The two blades of a rope cutter turn on this bolt. Measure from the outer face of the front blade, along the bolt's axis.

The front blade, 0 to 4.5 mm, has a round 8 mm bore and turns on the bolt. The rear blade, next to it and also 4.5 mm thick, has an 8 mm bore with two flats 7 mm apart, and must not turn on the bolt. Behind it go a 1.6 mm washer and an M6 lock nut, 7 mm high.

Cutting 3 mm rope puts 4.7 kN across the joint between the blades. The blades need 0.04 mm of end play. Owners will tighten the joint as the faces wear, with common spanners. The handles keep 13 mm away from the axis on the head's side. Rain and oil get everywhere. Plan for 100,000 a year.

An M6 thread through both blades would bend. 4,700 N × 2.25 mm on its 4.8 mm core gives about 990 MPa, more than class 10.9 steel yields at. The bolt therefore has a plain shank, ground to 7.94 mm, where bending falls to about 230 MPa and shear to about 100 MPa, even across the flats. Only the end is M6.

Two flats 6.88 mm apart fit the rear blade's bore and stop the bolt from turning. They start 4 mm below the head, 0.5 mm before that blade, so the nut can take up wear. The shank ends at 8.2 mm, short of the rear blade's outer face, so the washer always presses on the blade. At 19 mm long, the bolt shows about 1.4 mm beyond the nut.

A 14 mm flange spreads the load on the front blade, under a 10 mm hexagon. The bolt is cold headed from 23MnB4, with a rolled thread, then hardened to 36 HRC and blackened.

CAD program (CadQuery, mm):

```python
"""Pivot bolt."""

import math
import cadquery as cq

BLADE = 4.5
BOLT_D = 6
BOLT_PITCH = 1
BOLT_L = 19
PIVOT_D, PIVOT_L, PIVOT_PLAY = 8, 8.2, 0.06  # the bolt's plain shank, through both blades
KEY_AF, KEY_PLAY, TAKE_UP = 7, 0.12, 0.5  # two flats key it in the rear blade; they start early, so that the nut can take up wear
BOLT_AF, BOLT_HEAD, FLANGE_D, FLANGE_RIM, FLANGE_T, INDENT_D, INDENT = 10, 6, 14, 1.1, 1.8, 8, 0.5
THREAD_FROM, KEY_FROM = PIVOT_L + 1.5 * BOLT_PITCH, BLADE - TAKE_UP  # below the flange


def turned(*points):
    """A solid of revolution through (r, z)."""
    return cq.Workplane("XZ").polyline(points).close().revolve(360, (0, 0), (0, 1))


def bolt_shank(thread):
    """(r, z) from the tip over the thread and its run-out to the plain shank."""
    neck, plain = (BOLT_D - 0.65 * BOLT_PITCH) / 2, (PIVOT_D - PIVOT_PLAY) / 2
    return [(0, -BOLT_L), (neck - 0.4, -BOLT_L), (thread, 0.7 - BOLT_L), (thread, -THREAD_FROM), (neck, 0.2 - THREAD_FROM), (neck, -0.3 - PIVOT_L),
            (plain - 0.4, -PIVOT_L), (plain, 0.4 - PIVOT_L), (plain, 0)]


def bolt_head():
    """(r, z) over the flange and the hexagon's corners to the indent."""
    corner = BOLT_AF / math.sqrt(3) - 0.05
    return [(FLANGE_D / 2, 0), (FLANGE_D / 2, FLANGE_RIM), (corner, FLANGE_T), (corner, BOLT_HEAD - 0.7), (BOLT_AF / 2 - 0.2, BOLT_HEAD),
            (INDENT_D / 2, BOLT_HEAD), (INDENT_D / 2 - 0.3, BOLT_HEAD - INDENT), (0, BOLT_HEAD - INDENT)]


around_hexagon = (
    cq.Workplane("XY")
    .workplane(offset=FLANGE_T)
    .circle(FLANGE_D / 2)
    .polygon(6, 2 * BOLT_AF / math.sqrt(3))
    .extrude(BOLT_HEAD)
)
beside_key = (
    cq.Workplane("XY")
    .workplane(offset=-KEY_FROM)
    .rarray(KEY_AF - KEY_PLAY + PIVOT_D, 1, 2, 1)
    .rect(PIVOT_D, PIVOT_D + 1)
    .extrude(-PIVOT_L)
)
bolt = turned(*bolt_shank(BOLT_D / 2), *bolt_head()).cut(around_hexagon).cut(beside_key)

result = bolt
```
